- Purpose: ties a warm equipment panel to the cold wall of a lander's bay, and lets almost no heat through.
- Measured from the wall:
  - a metal block reaches out to 24 mm, with two M5 threads 90 mm apart at 15 mm;
  - the panel's edge is at 44 mm, with two M5 inserts 90 mm apart at 68 mm.
- Faces of block and panel are flush. There is one of these on each side of them, at twelve places.
- Load: 1.3 kN in any direction in the plane of those faces, at touchdown.
- Heat: at most 0.01 W/K each. The wall falls to −150 °C at night.
- Room: blocks are 120 mm long; stay within 130 mm along the wall.
- Needed: 24 a year.

All the load lies in one plane, so a flat strip does the work and needs no bends or ribs. Phenolic laminate is strong in the plane of its plies and conducts about 0.25 W/m K.

Heat has to cross the 20 mm between block and panel. With a section of 120 × 5 mm that is 0.25 × 0.0006 / 0.020 = 0.0075 W/K, inside the limit. Aluminium of the same size would pass several hundred times as much.

For strength the worst load slants at about 37° to the wall. Each screw then takes 650 N directly, along the load, and, if both pairs share the twist, one screw of each pair takes about 310 N more, square to the wall: 870 N together. On 5 mm of laminate an M5 screw then presses with 35 MPa, which the laminate can bear.

The strip is 82 mm long and starts 2 mm off the wall, so it always seats on the block. Holes of 5.5 mm are drilled and the outline is routed from sheet, with 6 mm corners.

The model, in CadQuery:

```python
"""Panel cleat."""

import cadquery as cq

CLEAR = {2: 2.4, 2.5: 2.9, 3: 3.4, 4: 4.5, 5: 5.5, 6: 6.6, 8: 9, 10: 11, 12: 13.5, 16: 17.5}
PANEL_CLEAT_W, PANEL_CLEAT_T, PANEL_CLEAT_PITCH = 120, 5, 90  # flat laminate on both faces: little heat leaves by it, and its plies take the panel's weight and shear in their plane
PANEL_CLEAT_ENDS, PANEL_CLEAT_ROWS = (2, 84), (15, 68)  # from the wall or deck: one row of screws in a block, and one in the panel

CLEAT_HOLES = [side * PANEL_CLEAT_PITCH / 2 for side in (-1, 1)]

low, high = PANEL_CLEAT_ENDS

result = (
    cq.Workplane("XY")
    .center(0, (low + high) / 2)
    .rect(PANEL_CLEAT_W, high - low)
    .extrude(PANEL_CLEAT_T)
    .edges("|Z")
    .fillet(6)
    .faces(">Z")
    .workplane(origin=(0, 0, PANEL_CLEAT_T))
    .pushPoints([(x, y) for x in CLEAT_HOLES for y in PANEL_CLEAT_ROWS])
    .hole(CLEAR[5])
)
```
